In a battery's power socket, a live contact carries 100 A from a push-on cable plug to a flat copper bar behind the panel. Heights count along its axis from the panel's outer face. The plug takes an 8 mm round contact with its tip at +22.5; a moulded plastic body grips the part from -10.5 to +4.2 and must hold it against 100 N along or across the axis. The bar lies on a flat 3.5 mm off the axis and is held by an M6 bolt, square to the axis, at -24. An insulating cap snaps into the tip: its stem is 8 long and 3.8 across, with barbs 4.7 across that catch 6 mm below the tip. Use is indoors, with repeated plugging, and 16,000 are needed a year.

Copper carries the current in the 8 mm the plug allows: 50 mm² below the bored tip, or 2.0 A/mm². Silver plating keeps the sliding contact good.

It is turned from 14 mm bar, so the collars keep the bar's own diameter. A neck 12 across and 3 long between them fills with plastic. Its shoulder has 41 mm², so 100 N presses with 2.4 MPa. A 0.8 mm radius eases the step to the pin; 100 N at the tip bends the pin with about 36 MPa where it leaves the plastic.

Behind -8 the bar is milled to a tail 7 thick, which puts the seat 3.5 off the axis. The first 2.5 mm of these flats lie in the plastic and stop the pin turning. Tapped M6 through 7 mm, the tail needs no nut, and 52 mm² remains beside the thread.

The tip has a 4 mm bore, 9 deep, with a 4.9 mm recess from 5.8 to 8.3 for the barbs.

CAD program (OpenSCAD, mm):

```openscad
// Socket pin. A contact pin, two collars that lock it in the moulding, and a flat tail tapped M6.

$fn = 96;

PIN_D = 8;
PIN_TOP = 22.5;
PIN_CHAMFER = 0.5;
PIN_ROOT_R = 0.8;
COLLAR_D = 14;
COLLAR_TOP = 2;
NECK_D = 12;
NECK_AT = -2.5;
NECK_L = 3;
TAIL_T = 7;
TAIL_FROM = 8;
TAIL_END = 31;
TAIL_HOLE_Y = 24;
// the cap snaps into this recess
PIN_BORE = 4;
PIN_BORE_L = 9;
RECESS_D = 4.9;
RECESS_AT = 5.8;
RECESS_L = 2.5;

eps = 0.01;

// collar and pin, with chamfered ends and a fillet at the pin's root
module body() {
    root = [for (a = [270 : -3.75 : 180])
        [PIN_D / 2 + PIN_ROOT_R * (1 + cos(a)),
         COLLAR_TOP + PIN_ROOT_R * (1 + sin(a))]];

    rotate_extrude()
        polygon(concat(
            [[0, -TAIL_END],
             [COLLAR_D / 2 - PIN_CHAMFER, -TAIL_END],
             [COLLAR_D / 2, -TAIL_END + PIN_CHAMFER],
             [COLLAR_D / 2, COLLAR_TOP]],
            root,
            [[PIN_D / 2, PIN_TOP - PIN_CHAMFER],
             [PIN_D / 2 - PIN_CHAMFER, PIN_TOP],
             [0, PIN_TOP]]
        ));
}

module neck_groove() {
    translate([0, 0, NECK_AT])
        linear_extrude(NECK_L, center = true)
            difference() {
                circle(d = COLLAR_D + 1);
                circle(d = NECK_D);
            }
}

difference() {
    body();

    neck_groove();

    // flats of the tail
    for (side = [-1, 1])
        translate([0, side * (TAIL_T + COLLAR_D) / 2, -TAIL_FROM - TAIL_END / 2])
            cube([COLLAR_D + 2 * eps, COLLAR_D, TAIL_END], center = true);

    // tail hole
    translate([0, 0, -TAIL_HOLE_Y])
        rotate([90, 0, 0])
            cylinder(d = 6, h = COLLAR_D + 2 * eps, center = true);

    // bore and its recess
    translate([0, 0, PIN_TOP - PIN_BORE_L])
        cylinder(d = PIN_BORE, h = PIN_BORE_L + eps);
    translate([0, 0, PIN_TOP - RECESS_AT - RECESS_L])
        cylinder(d = RECESS_D, h = RECESS_L);
}
```
